Small idle rollers keep a two-wheeled toy robot from tipping onto its toes or heels. One design serves both ends of the foot.

- Turns on a fixed steel pin, 1.5 mm across, that is held at both ends.
- Pocket in the foot: 4.4 mm wide, 7.8 mm across, open below.
- Pin height above the floor: 3.5 mm at the toe, where the roller must touch; 3.7 mm at the heel, where it must stay clear until the robot leans back.
- Load: at worst the whole robot with its remote, 1.6 N, on one roller.
- Speed: 0.35 m/s. In turns it is dragged sideways over the floor. The foot and its pins are toed out by 7°, so straight ahead it also slides sideways, at 0.04 m/s.
- No oil or grease, as it touches floors and hands.
- 1,600,000 a year.

The pin heights call for a 7 mm roller: it touches at the toe and clears by 0.2 mm at the heel, or 0.1 mm when it hangs down on its pin. The pocket then leaves 0.4 mm round it, and a width of 4 mm leaves 0.2 mm at each end.

It has to run dry on steel and slide sideways across floors, so I choose acetal, which does both with low friction and wear. The load is small: 1.6 / (1.5 × 4) = 0.27 MPa on the pin, at about 970 rpm. A bushing or bearing would add cost for nothing. The 1.7 mm bore leaves 0.2 mm of play, so a little dust does not jam it.

The tread is crowned by 0.1 mm in radius and has rounded edges, so that in a turn it skids and does not catch on a joint in the floor. The crown also gives the mould its draft both ways from a parting in the middle. Flash there must be kept low, since that line runs on the floor.

The part in build123d (millimetres):

```python
"""Roller, centred on the origin with its pin along z; in the foot the pin lies level."""

from build123d import *

ROLLER_D = 7
ROLLER_WIDE = 4
ROLLER_BORE_D = 1.7


def outline(corners, grow=0.0):
    """A face through corners (x, y, radius)."""
    with BuildSketch() as sketch:
        turning = sum(a[0] * b[1] - a[1] * b[0] for a, b in zip(corners, corners[1:] + corners[:1]))
        Polygon(*[c[:2] for c in (corners if turning > 0 else corners[::-1])], align=None)
        for x, y, radius in corners:
            if radius:
                fillet(sketch.vertices().sort_by_distance((x, y, 0))[0], radius)
        if grow:
            offset(amount=grow)
    return sketch.sketch


with BuildPart() as part:
    with BuildSketch(Plane.XZ):
        add(outline([(ROLLER_BORE_D / 2, -ROLLER_WIDE / 2, 0), (ROLLER_D / 2 - 0.1, -ROLLER_WIDE / 2, 0.6), (ROLLER_D / 2, 0, 0),
                     (ROLLER_D / 2 - 0.1, ROLLER_WIDE / 2, 0.6), (ROLLER_BORE_D / 2, ROLLER_WIDE / 2, 0)]))
    revolve(axis=Axis.Z)

result = part.part
```
